Design the outer left wall of an incubator, 905 mm high and 660 mm deep, which carries half of a second cabinet stacked on top: 150 x 9.81 / 2 = 740 N. With y from the front and z from the floor, it stands on a base at z 24, fixed 20 mm inside its outer face at y 80 and 540, where 8 mm high foot nuts, 20 mm over their corners, stand at y 20 and 615; a front post backs it to y 36, with screws at y 17, z 477.5 and 893 and M5 door hinge screws at y 17, z 109, 149, 812 and 852; the top's flange is screwed at y 330, z 893, and a bulkhead's wing backs it from y 560. The rear cover's screws pass 14 mm inside the outer face at z 90, 450, 806 and 874, the door's cable, which carries 120 V, leaves through a 25 mm grommet at y 60, z 47, an M4 earth stud stands inside at y 635, z 55, staff wipe it with 70% ethanol, and 2,000 are needed yearly.

Crushing is no issue: 740 N on 659 mm² is 1.1 MPa. Buckling sets the gauge. Post and bulkhead only stop the sheet from bulging inward. Outward it is free from the post's screws to the rear fold, over 659 - 17 = 642 mm, and at 1 mm it buckles at about 4 x 185,000 x (1 / 642)² = 1.8 MPa. Half the thickness would carry a quarter of that stress and fail.

So it is 1 mm DC01, laser cut, folded and powder coated against ethanol. Only two edges need flanges. The lower one turns in 38 mm and stands on the base, with 3.3 mm holes for screws from below and 22 mm holes round the foot nuts. The rear one turns in 25 mm and lies between cover and bulkhead, so the same screws hold all three. Front and top edges stay plain, as post and top bring flanges of their own.

Hinge screws pass through 5.5 mm holes into the post, which takes the door's weight. The cable hole is 25 mm, for its grommet. The powder coat insulates the wall from its neighbours, so the earth stud is welded on before coating, and masked. It is a bought part, and the program leaves it out.

CAD program (FreeCAD, mm):

```python
"""Left side. x starts at the cabinet's middle, so the outer face lies at x -385; y starts at the front and z at the floor."""

import FreeCAD as App
import Part
from FreeCAD import Vector

HALF, DEPTH, HEIGHT = 385, 660, 905
BASE_Z, SILL_Z = 22, 100
SHEET = 1
STRAP = 2
FLANGE = 25
BASE_TOP = BASE_Z + STRAP
DECK_X = 345
FOOT_X, FOOT_Y = 365, (20, 615)
HOOK_X = 371
HOOK_Z = 840
HOOK_SCREWS = 34
LOOM_Y, LOOM_Z, LOOM_HOLE = 60, 47, 25
CLEAR = 4.5
PILOT = 3.3
DOOR_Z = 50
DOOR_MID = (DOOR_Z + HEIGHT) / 2
PIVOT_Y = -5
HINGE_Z, HINGE_REACH, HINGE_SCREWS = (129, 832), 22, 20
PANEL_X = DECK_X + SHEET
UP = Vector(0, 0, 1)
FRONT = Vector(0, -1, 0)
RIGHT = Vector(1, 0, 0)

SIDE_Y = PIVOT_Y + HINGE_REACH
HINGE_ROWS = [z + s * HINGE_SCREWS for z in HINGE_Z for s in (-1, 1)]
SIDE_SCREWS = [Vector(-HALF, y, z) for y, z in [(SIDE_Y, HEIGHT - 12), (SIDE_Y, DOOR_MID), (DEPTH / 2, HEIGHT - 12)]]
POST_SCREWS = [Vector(-HALF, SIDE_Y, z) for z in HINGE_ROWS]
REAR_SCREWS = [Vector(-HOOK_X, DEPTH, z) for z in (90, 450)]
STRAP_SCREWS = [Vector(-HOOK_X, DEPTH + STRAP, HOOK_Z + s * HOOK_SCREWS) for s in (-1, 1)]
SKIRT_SCREWS = [Vector(-FOOT_X, y, BASE_Z) for y in (80, 540)]
FEET = [Vector(-FOOT_X, y, BASE_Z) for y in FOOT_Y]
LOOM_HOLES = [Vector(-HALF, LOOM_Y, LOOM_Z)]


def drill(places, d, way, depth=6):
    return [Part.makeCylinder(d / 2, depth, place, way) for place in places]


def fold(start, corner, end, along, t=SHEET, r=SHEET):
    """Makes a bent strip. Its metal lies inside the angle start, corner, end; r is the inside radius."""
    u, v = (start - corner).normalize(), (end - corner).normalize()
    middle = (u + v).normalize()
    outer = r + t
    centre = corner + (u + v) * outer
    edges = [
        Part.LineSegment(start, centre - v * outer),
        Part.Arc(centre - v * outer, centre - middle * outer, centre - u * outer),
        Part.LineSegment(centre - u * outer, end),
        Part.LineSegment(end, end + u * t),
        Part.LineSegment(end + u * t, centre - u * r),
        Part.Arc(centre - u * r, centre - middle * r, centre - v * r),
        Part.LineSegment(centre - v * r, start + v * t),
        Part.LineSegment(start + v * t, start),
    ]
    return Part.Face(Part.Wire([edge.toShape() for edge in edges])).extrude(along)


x, y, z = -HALF, DEPTH - SHEET, BASE_TOP + 2
side = fold(Vector(x, 0, z), Vector(x, y, z), Vector(-(HALF - FLANGE), y, z), Vector(0, 0, HEIGHT - z))
skirt = fold(
    Vector(-(PANEL_X + 1), 5, BASE_TOP),
    Vector(x, 5, BASE_TOP),
    Vector(x, 5, SILL_Z),
    Vector(0, DEPTH - 6 - 5, 0),
)

holes = drill(SIDE_SCREWS, CLEAR, RIGHT)
holes += drill(REAR_SCREWS + STRAP_SCREWS, CLEAR, FRONT)
holes += drill(POST_SCREWS, 5.5, RIGHT)
holes += drill(SKIRT_SCREWS, PILOT, UP)
holes += drill(LOOM_HOLES, LOOM_HOLE, RIGHT)
holes += drill(FEET, 22, UP)

result = side.fuse(skirt).removeSplitter().cut(holes)
Part.show(result)
```
